At the lowest point of a sprayer's plumbing a vertical barrel opens downward. The user drains the tank there and takes out the strainer. We need the cap for it.

Take the barrel's lower end as datum. It carries an outside thread, 36 mm with 2 mm pitch, 14 mm long with its run-out. A flat gasket, 28 mm inside and 1.6 mm thick when tightened, lies between barrel and cap. A loose post with a 27 mm foot stands on the cap's floor, inside the gasket, and holds the strainer up. The ground is 53 mm below the datum, and fingers must get round the cap.

Pesticide and fertiliser at under 20 kPa. Opened every day by hand, with wet gloves. 20,000 a year.

Chemicals rule out most cheap metals, and the pressure is small: 20 kPa on a 36 mm circle is 20 N. Moulded PP-GF30 does the job.

The cap is a 43 mm cup, which leaves at least 3.3 mm of wall outside the thread. Its floor is 3 mm thick and flat, to seat both the gasket and the post. It ends 4.6 mm below the barrel, so 48 mm stays free above the ground.

The bore is 12 mm deep. The thread stops 3 mm above the floor and leaves 9 mm, or four and a half turns, in grip. The barrel's end stands on the gasket, 1.6 mm above the floor, so the cap comes off after 10.4 mm, or just over five turns. The bore is moulded undersize and the thread is cut afterwards, which saves an unscrewing core.

Eight ribs stand 4 mm proud round the outside for wet gloves. They run the full height and draft the same way as the cup, so the mould needs no slides.

CAD program (OpenSCAD, mm):

```openscad
// Drain cap. z = 0 on the floor, under the gasket, and z up; the barrel's lower end is at z = 1.6.

$fn = 96;

UNION_D = 36;
DRAIN_DEPTH = 12;

cap_d = 43;
cap_end = -3;
draft = 1;
rib = [7, 3];
rib_x = 22;
ribs = 8;

eps = 0.01;
height = DRAIN_DEPTH - cap_end;
inset = height * tan(draft);

module around(count, first = 0) {
    for (k = [0 : count - 1])
        rotate([0, 0, first + k * 360 / count])
            children();
}

// Widest at the mouth, narrowing by the draft towards the closed end.
module body() {
    translate([0, 0, cap_end])
        cylinder(h = height, r1 = cap_d / 2 - inset, r2 = cap_d / 2);
}

module grip_rib() {
    translate([rib_x, 0, DRAIN_DEPTH])
        mirror([0, 0, 1])
            linear_extrude(height = height,
                           scale = [1 - 2 * inset / rib[0], 1 - 2 * inset / rib[1]])
                square(rib, center = true);
}

module thread_bore(d, mouth, floor_z) {
    translate([0, 0, floor_z])
        cylinder(h = mouth - floor_z + eps, d = d);
}

module cap() {
    difference() {
        union() {
            body();
            around(ribs) grip_rib();
        }
        thread_bore(UNION_D, DRAIN_DEPTH, 0);
    }
}

cap();
```
